Welding wire leaves a spool on the side of a robot and enters a flexible liner, whose M16 coupling this part holds in line with the wire. The part lies between a flat bracket and the spool spindle's 84 mm flange, which three M8 screws on a 60 mm circle draw together, one of them straight below the spool's axis. From that axis and the bracket's face, the coupling's centre lies 232 mm away at 28° above the horizontal and 72 mm out, level with the middle of the spool, which is 103 mm wide; the wire comes off the spool's upper side from layers between 102 and 150 mm radius, the spool's cover has a radius of 163 mm and starts 16 mm from the bracket, the liner may pull with 50 N, and 400 a year are needed.

The wire should enter the coupling as straight as possible over the whole spool. A half-full spool has a radius of about 126 mm, and asin(126/232) = 33°, so the end of the arm is turned 33° from the radial line. Full and empty, the wire then runs about 7° off the coupling's axis in side view. It also swings sideways as the spool unwinds: from the flanges of a full one, 177 mm away, it comes at up to atan(51.5/177) = 16°. A ceramic eyelet with a bell mouth, in the coupling, takes that.

One piece of 4 mm S355, laser cut and bent once, does the job. The flat part passes behind the cover. It is broad round the three 9 mm holes, where it backs the spindle's flange, and tapers to 36 mm at the tip.

There an ear stands up at 90° with a 16.3 mm hole for the coupling. The liner's pull bends the ear's foot with 50 N × 64 mm = 3.2 N m. At 36 × 4 mm that is 33 MPa, so no rib is needed. The ear's top is rounded, and the piece is painted.

The part in CadQuery (millimetres):

```python
"""Guide arm. The spool's axis is z, the bracket's face lies on z = 0, and x runs along the arm, 28 degrees above the horizontal."""

import math
import cadquery as cq

CLEARANCE = {3: 3.4, 4: 4.5, 5: 5.5, 6: 6.6, 8: 9, 10: 11, 12: 13.5, 16: 18}

LINER_THREAD = 16
BRACKET_T = 4
SPOOL_SCREW, SPOOL_RING = 8, 60
GUIDE_SLOPE, GUIDE_REACH, GUIDE_OUT = 28, 232, 64  # arm of the wire liner
GUIDE_TURN = 33  # its tip is turned down onto the tangent of a half-full spool; full and empty, the wire runs 7 degrees off that line in side view

bend, hub, half = -2 * BRACKET_T, 46, 18


def at_tip(x, y):
    c, s = math.cos(math.radians(GUIDE_TURN)), math.sin(math.radians(GUIDE_TURN))
    return GUIDE_REACH + x * c + y * s, y * c - x * s


# flat arm, with the holes for the spool's screws
shoulder = at_tip(bend - 44, half)
corners = [(-hub, -hub - 5), at_tip(bend, -half), at_tip(bend, half), shoulder, (-hub, hub + 5)]
arm = (
    cq.Workplane("XY")
    .polyline(corners)
    .close()
    .extrude(BRACKET_T)
    .edges(cq.selectors.NearestToPointSelector((*shoulder, BRACKET_T / 2)))
    .fillet(20)
    .edges("|Z")
    .edges("<X")
    .fillet(hub - 2)
    .faces(">Z")
    .workplane(origin=(0, 0, BRACKET_T))
    .polarArray(SPOOL_RING / 2, -90 - GUIDE_SLOPE, 360, 3)
    .hole(CLEARANCE[SPOOL_SCREW])
)

# bend and ear, drawn with the tip of the arm at the origin
inner, outer = BRACKET_T, 2 * BRACKET_T
liner_z = outer + GUIDE_OUT
top = liner_z + half
k = math.sqrt(0.5)
ear = (
    cq.Workplane("XZ")
    .moveTo(bend, 0)
    .threePointArc((bend + outer * k, outer - outer * k), (0, outer))
    .lineTo(0, top)
    .lineTo(-BRACKET_T, top)
    .lineTo(-BRACKET_T, outer)
    .threePointArc((bend + inner * k, outer - inner * k), (bend, outer - inner))
    .close()
    .extrude(half, both=True)
    .edges("|X")
    .edges(">Z")
    .fillet(half - 1)
    .faces(">X")
    .workplane(origin=(0, 0, liner_z))
    .hole(LINER_THREAD + 0.3)
    .rotate((0, 0, 0), (0, 0, 1), -GUIDE_TURN)
    .translate((GUIDE_REACH, 0, 0))
)

result = arm.union(ear)
```
